A small toy motor needs the first gear of its reduction. Measure along the shaft from the motor's front face.
- Shaft: 0.8 mm across, 2.0 mm long, plain. It turns both ways at 25,000 rpm, and stalls at 0.4 mN m.
- Mate: a 24-tooth face gear, module 0.3, 20°, to be driven at 3 to 1. Its axis crosses the shaft's at 4.5 mm, and its teeth lie between radii 3.5 and 4.05 mm. Their tips are 1.02 mm from the shaft's axis and their roots 1.70 mm.
- Room: a window 3.8 mm high that ends 2.5 mm from the motor.
- Light grease; indoor use.
- 200,000 a year, at toy cost.

Three to one against 24 teeth means 8 teeth. So few would leave thin roots, so the profile is shifted outward by 0.3 of the module. The tips then reach 1.59 mm radius, 0.11 mm short of the face gear's roots.

Nylon, injection moulded, runs quietly with light grease and costs little at this number. The stall load is small: 0.4 mN m / 1.2 mm = 0.33 N at the teeth.

The bore is 0.75 mm, a press fit on the plain shaft, with a lead-in at the motor end. About 0.54 mm of nylon remains between bore and tooth root. The gear is 1.75 mm long, which covers the mating teeth and uses most of the shaft for grip. The mould's gate goes on the end away from the motor, where 0.6 mm is left to the window's edge.

The model, in OpenSCAD:

```openscad
// Pinion. z = 0 is the end away from the motor, 1.9 mm from the motor's front face, and z runs toward the motor.

$fn = 96;

MODULE = 0.3;
PRESSURE_ANGLE = 20;
SHIFT = 0.3;
PINION_TEETH = 8;
PINION_LENGTH = 1.75;
PINION_BORE_D = 0.75;

eps = 0.01;

function pitch_r(teeth) = MODULE * teeth / 2;

function polar(r, degrees) = r * [cos(degrees), sin(degrees)];

// Points along the arc from a through b to c, which is less than half a turn.
function arc(a, b, c, steps = 12) =
    let (
        u = b - a,
        v = c - a,
        centre = a + [v.y * (u * u) - u.y * (v * v), u.x * (v * v) - v.x * (u * u)] / (2 * cross(u, v)),
        from = a - centre,
        to = c - centre,
        first = atan2(from.y, from.x),
        sweep = atan2(cross(from, to), from * to)
    )
    [for (i = [0 : steps]) centre + polar(norm(from), first + sweep * i / steps)];

// Holes with a lead-in at the mouth, z0.
module hole(d, z0, z1, lead = 0.15) {
    translate([0, 0, z1 - eps])
        cylinder(d = d, h = z0 - z1 + 2 * eps);
    translate([0, 0, z0 - 1.5 * lead])
        cylinder(r1 = d / 2 - lead / 2, r2 = d / 2 + lead + eps, h = 1.5 * lead + eps);
}

function involute(angle) = tan(angle) * 180 / PI - angle;

// Half the angle that a tooth fills at radius r, in degrees. Pinions are shifted out.
function tooth_angle(teeth, r) =
    let (
        thick = MODULE * PI / 2 + 2 * MODULE * SHIFT * tan(PRESSURE_ANGLE),
        base = pitch_r(teeth) * cos(PRESSURE_ANGLE)
    )
    thick / (2 * pitch_r(teeth)) * 180 / PI + involute(PRESSURE_ANGLE) - involute(acos(min(base / r, 1)));

// Involute teeth, the first one on +x.
module gear_outline(teeth) {
    root = pitch_r(teeth) + MODULE * (SHIFT - 1.25);
    tip = pitch_r(teeth) + MODULE * (SHIFT + 1);
    start = max(root, pitch_r(teeth) * cos(PRESSURE_ANGLE));
    flank = [for (r = [start, (start + tip) / 2, tip]) [r, tooth_angle(teeth, r)]];
    foot = flank[0][1];
    top = flank[2][1];
    step = 360 / teeth;

    polygon([
        for (k = [0 : teeth - 1])
            let (
                middle = k * step,
                rise = [for (p = flank) polar(p[0], middle - p[1])],
                fall = [for (p = flank) polar(p[0], middle + p[1])]
            )
            each concat(
                arc(rise[0], rise[1], rise[2]),
                [for (i = [1 : 3]) polar(tip, middle - top + 2 * top * i / 4)],
                arc(fall[2], fall[1], fall[0]),
                [for (i = [0 : 8]) polar(root, middle + foot + (step - 2 * foot) * i / 8)]
            )
    ]);
}

module pinion() {
    difference() {
        linear_extrude(PINION_LENGTH, convexity = 6)
            gear_outline(PINION_TEETH);
        hole(PINION_BORE_D, PINION_LENGTH, 0, lead = 0.1);
    }
}

pinion();
```
